An air-driven table locks at twelve stations, at 0°, 30° and so on, and this plate sets them. It hangs under the table plate; depths are from that joint face. The table plate has six M6 taps at 15°, 75° and so on, and 8 mm dowels at 45° and 225°, all 73 mm from the axis, inside a 205 mm skirt.

A hardened bolt rises 90 mm from the axis. Its cone, 8° a side, is 19.8 mm across at depth 8 and ends at depth 3.7, with the bolt's tip at 2.5. It must seat on two flanks, each placed within 0.01 mm, and hold 400 N m.

A coupling ring, 130 mm across and 4.8 mm thick with a 0.8 mm chamfer round its lower edge, lies loose under the table plate. Springs press it down with up to 2,060 N, and it slips in an overload. A 93 mm crown passes through the middle. The housing floor is at depth 9. It locks every four seconds, two shifts a day. 500 a year.

At 400 N m the bolt pushes on a flank with 400 / 0.09 = 4,444 N. The narrowest land between two notches is 25 mm wide and 8 mm thick, so it sees 4,444 / (25 × 8) = 22 MPa in shear.

Each notch narrows upwards by 8° a side to match the cone. Its round end is centred 87 mm from the axis, 3 mm inside the bolt's centre, so the cone touches only the two flanks.

Wear on the flanks would become lost position. The plate is therefore 16MnCr5, turned, with milled notches, then case-hardened and ground.

A thickness of 8 mm leaves 1 mm over the housing floor, so the screws are countersunk. They and the dowels sit between notches. One dowel hole is round and the other a radial slot, which takes up errors in dowel spacing. A recess 130.2 mm across and 5 mm deep gives the coupling ring 0.2 mm of end play. The 100 mm bore clears the crown by 3.5 mm.

The model, in OpenSCAD:

```openscad
// Index plate, as fitted, z up. The joint face is at z = 74, so a depth in the brief is 74 - z.

$fn = 96;
eps = 0.01;

CLEAR = 6.6;  // ISO 273 clearance hole for M6
SINK = 13.5;  // countersink for ISO 10642, M6
PLATE_Z = 74;
STATIONS = 12;
INDEX_R = 101;
INDEX_Z = 66;
INDEX_BORE_R = 50;
NOTCH_R = 87;
FIXING_R = 73;
DOWEL_ANGLE = 45;
INDEX_SCREWS = polar(FIXING_R, [15:60:359]);
INDEX_DOWELS = polar(FIXING_R, [DOWEL_ANGLE, DOWEL_ANGLE + 180]);
DOWEL_SLIP_D = 8.02;
DOWEL_SLOT = 2;
GEAR_R = 65;
GEAR_Z = 69;
GEAR_PLAY = 0.1;
SEAT_FILLET = 0.6;
BOLT_D = 19.985;
WEDGE_ANGLE = 8;
WEDGE_Z = 65.3;

function polar(r, angles) = [for (a = angles) [r * cos(a), r * sin(a)]];

// Radius of the bolt's cone, and half the width of a notch, at a height.
function wedge(z) = BOLT_D / 2 - (z - WEDGE_Z) * tan(WEDGE_ANGLE);

// Holes start at z = 0 and go down; z points out of the metal.
module drill(d, depth) {
    translate([0, 0, -depth - eps])
        cylinder(h = depth + 2 * eps, d = d);
}

module countersink(depth) {
    sink_depth = (SINK - CLEAR) / 2;
    drill(CLEAR, depth);
    translate([0, 0, -sink_depth])
        cylinder(h = sink_depth + eps, r1 = CLEAR / 2, r2 = SINK / 2 + eps);
}

// Plate with the coupling ring's recess, filleted in its corner.
module body() {
    seat_r = GEAR_R + GEAR_PLAY;
    rotate_extrude($fn = 360)
        polygon(concat(
            [
                [INDEX_BORE_R, INDEX_Z],
                [INDEX_R, INDEX_Z],
                [INDEX_R, PLATE_Z],
                [seat_r, PLATE_Z]
            ],
            [for (i = [0:12]) let (a = -90 * i / 12) [
                seat_r - SEAT_FILLET + SEAT_FILLET * cos(a),
                GEAR_Z + SEAT_FILLET + SEAT_FILLET * sin(a)
            ]],
            [[INDEX_BORE_R, GEAR_Z]]
        ));
}

// Tapered slot, open at the rim.
module notch() {
    z0 = INDEX_Z - eps;
    z1 = PLATE_Z + 1;
    hull()
        for (x = [NOTCH_R, 2 * INDEX_R - NOTCH_R])
            translate([x, 0, z0])
                cylinder(h = z1 - z0, r1 = wedge(z0), r2 = wedge(z1));
}

module dowel_slot() {
    hull()
        for (x = [-DOWEL_SLOT / 2, DOWEL_SLOT / 2])
            translate([x, 0, 0])
                drill(DOWEL_SLIP_D, PLATE_Z - INDEX_Z);
}

module plate() {
    difference() {
        body();
        for (i = [0:STATIONS - 1])
            rotate([0, 0, i * 360 / STATIONS])
                notch();
        for (p = INDEX_SCREWS)
            translate([p[0], p[1], INDEX_Z])
                rotate([180, 0, 0])
                    countersink(PLATE_Z - INDEX_Z);
        translate([INDEX_DOWELS[0][0], INDEX_DOWELS[0][1], PLATE_Z])
            drill(DOWEL_SLIP_D, PLATE_Z - INDEX_Z);
        translate([INDEX_DOWELS[1][0], INDEX_DOWELS[1][1], PLATE_Z])
            rotate([0, 0, DOWEL_ANGLE])
                dowel_slot();
    }
}

plate();
```
